- The sole on which a suction pool cleaner slides over concrete, tile or liner, and through which it draws water and dirt.
- All heights are from the pool floor, radii from the foot's axis.
- Cover above: a 111 mm bore, open downward at z = 18; screw bosses at (±22, ±39), also ending at z = 18, for 3.5 × 13 mm screws with pan heads 6.6 mm across and 2.9 high. Four soft plugs, 8.4 mm across and 7.7 long, hide the screw heads.
- Baffle plate: underside at z = 20.5, to be supported round the inlet. Its screw head hangs down to z = 16.6 at x = -41.
- Soft ring, 115.4 mm bore, 4.2 thick: it must turn freely round this part, below the cover's flange at z = 18, and must not fall off.
- Flow up to 101 L/min, on to a 30 mm bore tube; stones up to 10 mm.
- Presses on the floor with up to 50 N, and wears.
- It must not hold air. Replaceable with a screwdriver. 50,000 a year.

This is a wearing part, so it is polypropylene: cheap, slippery, indifferent to chlorine and soft enough for a liner. It is screwed on, which makes it replaceable.

Six broad treads stand round a 60.6 mm mouth, with channels of 22 by 14 mm between them. The ring's seat leaves 12.8 mm of their height, so a 10 mm stone passes. Together they give 6 × 22 × 12.8 = 1,690 mm², more than twice the tube's 707.

The neck is 114 mm across and leaves the ring about 0.6 mm all round. The rim below it is 132 mm across, with its top at 12.8 mm. To the flange at 18 that makes a groove of 5.2 mm for a 4.2 mm ring.

The treads are hollow from above, with 2.5 mm soles, so they sink little in moulding. The neck's wall is thicker, 4 mm where it stands on the sole, and may leave a shallow sink mark underneath, which does no harm there. Two 3 mm holes in each let air and water through. The screws lie in wells inside four treads, clear of the floor.

CAD program (FreeCAD, mm):

```python
"""Foot pad. The wearing sole: six broad, hollow treads round the mouth. Its neck and the treads' rims form the soft ring's groove, which the cover's flange closes from above."""

import math
import FreeCAD as App
import Part
from FreeCAD import Vector

wall = 2.5
least_draft = 0.6
clear_d = 3.9
cover_z0 = 18
cover_r = 58
pad_screws = [(x, y) for x in (-22, 22) for y in (-39, 39)]
pad_r, pad_rim_z, neck_r, mouth_r = 66, 12.8, 57, 30.3
channels, channel_w, channel_h = 6, 22, 14  # between the treads; the soft ring leaves 12.8 of their height
pad_drains, pad_drain_d = [(50, 10), (59, 0)], 3  # radius, degrees from a tread's middle
pad_seat_z = 15
cap_d = 8
cap_h = 8
baffle_z = 20.5


def sin(degrees):
    return math.sin(math.radians(degrees))


def cos(degrees):
    return math.cos(math.radians(degrees))


def tan(degrees):
    return math.tan(math.radians(degrees))


def taper(length):
    return length * tan(least_draft)


def outline(points):
    """A closed, flat figure through points (x, y, z) or (x, y, z, corner radius)."""
    corners = [Vector(*p[:3]) for p in points]
    starts, ends, arcs = [], [], []
    for i, corner in enumerate(corners):
        start = end = corner
        arc = []
        if len(points[i]) > 3:
            r = points[i][3]
            before = (corners[i - 1] - corner).normalize()
            after = (corners[(i + 1) % len(corners)] - corner).normalize()
            half = math.degrees(before.getAngle(after)) / 2
            start = corner + before * (r / tan(half))
            end = corner + after * (r / tan(half))
            middle = corner + (before + after).normalize() * (r / sin(half) - r)
            arc = [Part.Arc(start, middle, end).toShape()]
        starts.append(start)
        ends.append(end)
        arcs.append(arc)
    edges = []
    for i, start in enumerate(starts):
        edges.append(Part.LineSegment(ends[i - 1], start).toShape())
        edges.extend(arcs[i])
    return Part.Face(Part.Wire(edges))


def ring(points):
    """A round piece from half its section (radius, z), with its seam in the middle of a channel."""
    return outline([(0, *p) for p in points]).revolve(Vector(0, 0, 0), Vector(0, 0, 1), 360)


def polar(r, degrees):
    return r * cos(degrees), r * sin(degrees)


def pad_channels(grow):
    """The channels that lead water and dirt through the sole to the mouth, grown by so much."""
    half = channel_w / 2 + grow
    x, top, r = mouth_r - 5, channel_h + grow, 1 + grow
    channel = outline([(x, half + 0.8, -1), (x, half, top, r), (x, -half, top, r), (x, -half - 0.8, -1)]).extrude(Vector(pad_r, 0, 0))
    return [channel.rotated(Vector(0, 0, 0), Vector(0, 0, 1), (i + 0.5) * 360 / channels) for i in range(channels)]


lip, knee = cover_r - wall - 0.3, pad_rim_z - 4
pad = ring([(mouth_r + 1.5, 0, 1.5), (pad_r - 3, 0, 4), (pad_r - 0.1, knee), (pad_r, pad_rim_z), (neck_r + 0.08, pad_rim_z), (neck_r, cover_z0), (lip, cover_z0),
            (lip - 0.4, baffle_z), (mouth_r, baffle_z)])
hollows = [
    ring([(mouth_r + 3.8, wall, 0.8), (lip - 2, wall, 0.8), (lip - 1.8, baffle_z), (mouth_r + 2.1, baffle_z)]),
    ring([(neck_r + 0.25, wall), (pad_r - 4.8, wall), (pad_r - 2.6, knee + 0.4), (pad_r - 2.5, pad_rim_z), (neck_r + 0.08, pad_rim_z)]),
]
for hollow in hollows:
    pad = pad.cut(hollow.cut(pad_channels(wall)))
pad = pad.cut(pad_channels(0))

drains = []
for i in range(channels):
    for r, degrees in pad_drains:
        x, y = polar(r, degrees + i * 360 / channels)
        drains.append(Part.makeCylinder(pad_drain_d / 2, wall, Vector(x, y, 0)))
pad = pad.cut(drains)

posts, holes = [], []
for x, y in pad_screws:
    foot = Vector(x, y, 0)
    posts.append(Part.makeCone(cap_d / 2 + 2.3, cap_d / 2 + 1.9, cover_z0, foot))
    holes.append(Part.makeCone(cap_d / 2, cap_d / 2 - taper(cap_h), cap_h, foot))
    holes.append(Part.makeCone(cap_d / 2 - 0.35, cap_d / 2 - 0.45, pad_seat_z - cap_h, Vector(x, y, cap_h)))
    holes.append(Part.makeCylinder(clear_d / 2, cover_z0, foot))
pad = pad.fuse(posts).removeSplitter()
for hole in holes:
    pad = pad.cut(hole)

result = pad.removeSplitter()
Part.show(result)
```
